Two lead-acid batteries stand side by side in a trolley's box and must stay put when it rolls over joints in the path. Something has to press them down from above.

- Each battery is 175 mm wide, 310 mm long, 205 mm high and weighs 23 kg. They stand 8.4 mm apart in a tray, whose rim reaches 22 mm up their sides and lets their feet move outward by no more than 1.5 mm.
- Two M8 threaded rods come up through that gap, 200 mm apart.
- Each battery has two poles of 18 mm diameter and 20 mm height on its long middle line, 91.7 mm from the middle of the gap.
- An upward jolt of 2 g on both batteries: 900 N.
- The batteries are lifted out for replacement.
- Enclosed, damp, aired through two louvres that are always open.
- 60 trolleys a year, one set each.

The rods stand in the gap, so one bar along the gap can hold both batteries. It is 50 mm wide, which puts 20.8 mm on the edge of each, and still leaves 58 mm to the nearest pole, so a steel bar is safe there while its nuts are on. A jolt also tries to lift each battery's outer side, by 450 × 0.067 = 30 N m about the bar's edge. The tray's rim at their feet and the rods between their tops, 183 mm higher, hold against that with 165 N.

Off its rods the bar is safe only over capped poles. Poles that face each other across the gap are 2 × 91.7 - 18 = 165 mm apart, and the bar is 230 mm of bare metal, so on bare poles it could short the batteries as it's lifted off. Insulating caps for all four poles are therefore asked of the batteries' designer: wide enough to go over the 18 mm pole with its cable lug on, over the full 20 mm, and on whenever the bar is moved. The batteries don't have them yet, and until they do the bar must not be fitted or lifted off. Caps 40 mm across would still leave 91.7 - 25 - 20 = 47 mm beside the bar.

Its length of 230 mm puts 15 mm beyond each rod. The 9 mm holes pass the M8 rods with some play, since the rods can lean.

Between the rods, a 900 N jolt spread along the bar gives 900 × 0.2 / 8 = 22.5 N m. In 4.76 mm plate that is 22,500 / 189 = 119 MPa, half the yield of S235. A 3 mm bar would see 300 MPa and bend.

It's a laser-cut flat with 6 mm corners, tumbled so that its edges don't cut the battery cases or a hand, and zinc-plated against the damp. With the poles capped, two nuts free it.

The model, in build123d:

```python
"""Hold down. It is long enough to bridge the batteries' poles, which must be capped before it is moved."""

from build123d import *

X, Y, Z = Vector(1, 0, 0), Vector(0, 1, 0), Vector(0, 0, 1)
SIDES = (-1, 1)
PLATE = 4.76
CLEAR = {3: 3.4, 4: 4.5, 5: 5.5, 6: 6.6, 8: 9, 10: 11, 12: 12.5, 14: 15.5, 16: 16.5, 22: 22.5, 30: 30.5}
LONG_Y = 100


def at(x=0, y=0, z=0, up=Z, side=None):
    """A place whose own z points along up, and whose own x along side."""
    up = Vector(up).normalized()
    if side is None:
        side = Y if abs(up.X) > 0.9 else X
    return Location(Plane((x, y, z), x_dir=side - up * side.dot(up), z_dir=up))


def holes(d, points, up=Z):
    with Locations(*[at(*point, up=up) for point in points]):
        Hole(d / 2)


with BuildPart() as piece:
    with BuildSketch():
        RectangleRounded(50, 2 * LONG_Y + 30, 6)
    extrude(amount=PLATE)
    holes(CLEAR[8], [(0, s * LONG_Y) for s in SIDES])

result = piece.part
```
